The outlet valves of a vacuum pump sit in an open-topped chest, cast into its iron cylinder. A removable cover must close the chest and give fitters access to the valves.

- Datum: the centre of the screw pattern on the chest's machined top.
- Eight M6 threads: at 0 and ±86.5 mm along the shaft, and at 0 and ±69 mm across it, with none in the centre.
- The opening is 156 mm along the shaft and 116 mm across. Its middle lies 2.5 mm from the datum, away from the oil tank.
- A rubber gasket, 1 mm thick when squeezed, lies between.
- Gas and oil inside reach 0.7 bar above the room's pressure.
- The tank's joint face stands 82.5 mm from the datum, and a sheet hood 24 mm above the gasket.
- Quantity: 400 a year.

Pressure lifts the cover with 0.07 x 156 x 116 = 1,270 N, or about 160 N for each screw. Strength is easy to reach; the plate must mainly stay flat enough to press the gasket between screws that stand up to 86.5 mm apart.

I use 6 mm mild steel plate, laser cut, tumbled and painted. A strip across the opening, taken as held only at its ends, sees 0.07 x 116² / 8 / (6² / 6) = 20 N/mm². Plate of 3 mm would also hold, but would bend eight times as far and ease the gasket between the screws.

The outline is 192 x 157 mm, which puts 9.5 mm of plate outside the screw centres and at least 18 mm on the gasket all round. It ends 4 mm short of the tank's joint face. The eight holes are 6.6 mm, and nothing needs machining after the laser.

CAD program (FreeCAD, mm):

```python
"""Chest cover. Closes the valve chest over the reeds.
x runs along the shaft, and the oil tank lies toward -y. The centre of the screw pattern, the brief's datum, is at x = 106, y = -72.5;
z = 0 is the cover's underside, which lies on the gasket, 1 mm above the chest's machined top"""

import FreeCAD as App
import Part
from FreeCAD import Vector

CLEAR = {3: 3.4, 4: 4.5, 5: 5.5, 6: 6.6, 8: 9, 10: 11, 12: 14.5}
CYL_X0, CYL_L = -6, 224
CYL_MID = CYL_X0 + CYL_L / 2
CHEST_COVER_T, CHEST_RIM = 6, (10, 202, -151, 6)
CHEST_SCREWS = [(x, y) for x in (19.5, CYL_MID, 192.5) for y in (-141.5, -72.5, -3.5) if (x, y) != (CYL_MID, -72.5)]


def panel(u0, u1, v0, v1, r):
    """A rectangle with round corners, from its edges."""
    up = Vector(0, 0, 1)
    return Part.Face(Part.Wire([
        Part.makeLine(Vector(u0 + r, v0, 0), Vector(u1 - r, v0, 0)),
        Part.makeCircle(r, Vector(u1 - r, v0 + r, 0), up, 270, 360),
        Part.makeLine(Vector(u1, v0 + r, 0), Vector(u1, v1 - r, 0)),
        Part.makeCircle(r, Vector(u1 - r, v1 - r, 0), up, 0, 90),
        Part.makeLine(Vector(u1 - r, v1, 0), Vector(u0 + r, v1, 0)),
        Part.makeCircle(r, Vector(u0 + r, v1 - r, 0), up, 90, 180),
        Part.makeLine(Vector(u0, v1 - r, 0), Vector(u0, v0 + r, 0)),
        Part.makeCircle(r, Vector(u0 + r, v0 + r, 0), up, 180, 270),
    ]))


outline = panel(*CHEST_RIM, 6)
thickness = CHEST_COVER_T
screws = CHEST_SCREWS
d = CLEAR[6]

part = outline.extrude(Vector(0, 0, thickness))
for x, y in screws:
    part = part.cut(Part.makeCylinder(d / 2, thickness + 2, Vector(x, y, -1)))

result = part
Part.show(result)
```
